In an infrared battle game a toy quadcopter has to notice shots from all round, though it has only one receiver, buried in its tail and looking down. This piece brings the light to it. Take zero on the upper face of the frame's floor, on the axis of a bore 4.5 mm across and 3.5 mm long that runs down from there and isn't transparent: the receiver's 4 mm dome is centred 2.6 mm up, and the ground under the parked craft crosses the axis 14 mm down, tilted 22°. Shots arrive roughly square to the axis, from 10° above to 30° below. We build 100,000 craft a year, each with one of these.

Light has to enter from the side and leave upward, so this is a clear rod with a mirror in its lower end. The mirror is a hollow cone, 3.5 mm across and 1.6 mm deep, with flanks at 48° to the axis. In polycarbonate, light that meets a surface at more than about 39° reflects completely, so the cone needs no coating. A square-on shot meets it at 48° and goes up within 6° of the axis; the margin lasts to about 14° above.

The rod reaches 12 mm below the upper face of the frame's floor. That brings the cone well below the bore and still leaves 1 mm to the tilted ground. It tapers from 4.4 to 4.1 mm, so it drops in from above, and a 6 mm head stops it.

A hollow of 2.05 mm radius in the head takes the receiver's dome with 0.05 mm round it for clear glue. It is injection moulded in a polished cavity, parted at the top of the head, away from the light's path.

The part in build123d (millimetres):

```python
"""Hit lens. Its z = 0 lies on the bore's axis, 7 above the upper face of the frame's floor. A light pipe that ends 1 above the ground. The cone sunk in its end mirrors shots from every side straight up to the receiver, past the bore in which the rod is glued: from 14 degrees above square to the axis to 30 below."""

import math
from build123d import *

FRAME_WALL = 1
DRAFT = 0.8
PLAY = 0.1
LEAD_IN = 0.3
DUCT_DEPTH = 8
LENS_D = 4.4
LENS_END = -19
LENS_CONE = 48
LENS_COLLAR = 2.5
LENS_HEAD_D, LENS_HEAD_TOP = 6, -4.4
EYE_DOME_D = 4


def slope(degrees):
    return math.tan(math.radians(degrees))


def lens_cup():
    """The seat of the receiver's dome."""
    return Pos(0, 0, LENS_HEAD_TOP) * Solid.make_sphere(EYE_DOME_D / 2 + PLAY / 2)


floor = FRAME_WALL - DUCT_DEPTH
radius = lambda z: LENS_D / 2 + (z - floor + (FRAME_WALL + LENS_COLLAR) / 2) * slope(DRAFT)
mouth, head = radius(LENS_END) - LEAD_IN, LENS_HEAD_D / 2
with BuildPart() as lens:
    with BuildSketch(Plane.XZ):
        Polygon((0, LENS_HEAD_TOP), (0, LENS_END + mouth / slope(LENS_CONE)), (mouth, LENS_END), (radius(LENS_END), LENS_END), (radius(floor), floor), (head - PLAY, floor), (head, LENS_HEAD_TOP), align=None)
    revolve(axis=Axis.Z)
    add(lens_cup(), mode=Mode.SUBTRACT)

result = lens.part
```
